On the lower mast of a microphone stand, a 25 mm powder-coated steel tube, the microphone's 6 mm cable has to be held close and yet come free by hand. The holder goes on the tube from the side without tools, stays at the height where it is put, slides along when pushed, and must remain on the tube when the cable is pulled out sideways. Users do this at every set-up, some 1,500 times, and we need 50,000 a year.

Two snaps sit in one piece, and they must let go in the right order: the cable first, the tube never by accident. The ring wraps 280 degrees of the tube with a 2 mm wall, while the cable sits between jaws 1.4 mm thick; but these are so short that they hardly give, and the cable itself must squeeze by 0.3 mm. The ring holds to about 18 N (acetal of 2,800 MPa, friction 0.2), and a soft cable (5 to 10 MPa, friction 0.3) leaves its jaws at some 3 to 7 N. A 1.6 mm wall and a 5.4 mm mouth would not secure the order: the ring would come off the tube at about 10 N, and the cable would leave its jaws only at some 10 to 20 N.

The ring's bore is 24.6 mm, 0.4 under the bare tube, which gives enough grip to stay put and still slide. Its gap is about 16 mm wide, so it has to spread some 9 mm to pass the tube. Acetal is springy, slides well on paint and stands repeated flexing.

The cable's seat is 6 mm high behind a 5.7 mm mouth, which opens to 7.3 mm at the outside to lead the cable in. The clip is 11 mm long along the tube. The profile is the same all the way through, so it moulds in a plain two-part tool with 0.7 degrees of draft from the middle.

The part in FreeCAD (millimetres):

```python
"""Lower cable clip."""

from math import asin, cos, degrees, hypot, radians, sin, sqrt, tan

import FreeCAD as App
import Part
from FreeCAD import Vector

DRAFT = 0.7
MAST_D = 25
CLIP_W, CLIP_WALL, CLIP_REACH, CLIP_GRIP, CABLE_D = 11, 2, 11.5, 0.4, 6
CLIP_OPENING, CLIP_JAW, CLIP_MOUTH = 80, 1.4, 5.7  # the ring holds on harder than the jaws hold the cable

Z = Vector(0, 0, 1)


def slope(angle):
    return tan(radians(angle))


def slant(x, y, normal, inset):
    """Line up the drafted wall at (x, y), leaning against the normal by the inset."""
    a = radians(normal)
    top = Vector(x - inset * cos(a), y - inset * sin(a), height)
    return Part.LineSegment(Vector(x, y, 0), top).toShape()


def closed(walls):
    """Solid from drafted walls, given in order around the ring, with a flat bottom and top."""
    caps = []
    for z in (0, height):
        edges = [
            e
            for wall in walls
            for e in wall.Edges
            if not e.Degenerated and all(abs(v.Z - z) < 1e-6 for v in e.Vertexes)
        ]
        caps.append(Part.Face(Part.Wire(edges)))
    return Part.makeSolid(Part.makeShell(walls + caps))


def prism(points, direction):
    return Part.Face(Part.makePolygon(points + points[:1])).extrude(direction)


tube_d = MAST_D
height = CLIP_W / 2
draft = height * slope(DRAFT)

r, lip, opening = (tube_d - CLIP_GRIP) / 2, CLIP_MOUTH / 2, tube_d * slope(CLIP_OPENING / 2)
cable, end = r + CLIP_WALL + 0.2 + CABLE_D / 2, r + CLIP_REACH

# outline: disc and arm, with the arm's end corners rounded
outer = r + CLIP_WALL
arm = CABLE_D / 2 + CLIP_JAW
fillet = 0.4
root = sqrt(outer**2 - arm**2)
angle = degrees(asin(arm / outer))
flat = end - fillet - root
side = arm - fillet

blank = closed(
    [
        slant(root, arm, angle, draft).revolve(Vector(0, 0, 0), Z, 360 - 2 * angle),
        slant(root, -arm, -angle, draft).revolve(Vector(root, -arm, 0), Z, angle - 90),
        slant(root, -arm, -90, draft).extrude(Vector(flat, 0, 0)),
        slant(end - fillet, -arm, -90, draft).revolve(Vector(end - fillet, -side, 0), Z, 90),
        slant(end, -side, 0, draft).extrude(Vector(0, 2 * side, 0)),
        slant(end, side, 0, draft).revolve(Vector(end - fillet, side, 0), Z, 90),
        slant(end - fillet, arm, 90, draft).extrude(Vector(-flat, 0, 0)),
        slant(root, arm, 90, draft).revolve(Vector(root, arm, 0), Z, angle - 90),
    ]
)

# mast bore, its seam turned into the opening
bore = Part.makeCone(r, r + draft, height).rotated(Vector(0, 0, 0), Z, 180)
gap = prism(
    [Vector(0, 0, 0), Vector(-tube_d, opening, 0), Vector(-tube_d, -opening, 0)],
    Vector(draft / sin(radians(CLIP_OPENING / 2)), 0, height),
)

# cable seat
seat_r = CABLE_D / 2
seat = closed(
    [
        slant(cable, seat_r, 90, -draft).revolve(Vector(cable, 0, 0), Z, 180),
        slant(cable, -seat_r, -90, -draft).extrude(Vector(1, 0, 0)),
        slant(cable + 1, -seat_r, -90, -draft).revolve(Vector(cable + 1, 0, 0), Z, 180),
        slant(cable + 1, seat_r, 90, -draft).extrude(Vector(-1, 0, 0)),
    ]
)

# mouth between the jaws, flared over the last 1.6 mm
mouth = prism(
    [
        Vector(cable, -lip, 0),
        Vector(cable, lip, 0),
        Vector(cable, lip + draft, height),
        Vector(cable, -lip - draft, height),
    ],
    Vector(end + 2 - cable, 0, 0),
)
flare = prism(
    [
        Vector(end - 1.6 - lip * 1.6 / 0.8, 0, 0),
        Vector(end + 2, -lip - 1.8, 0),
        Vector(end + 2, lip + 1.8, 0),
    ],
    Vector(-draft * hypot(1.6, 0.8) / 0.8, 0, height),
)

half = blank.cut(bore).cut(gap).cut(seat).cut(mouth).cut(flare)
clip = half.fuse(half.mirror(Vector(0, 0, 0), Z))

result = clip
Part.show(result)
```
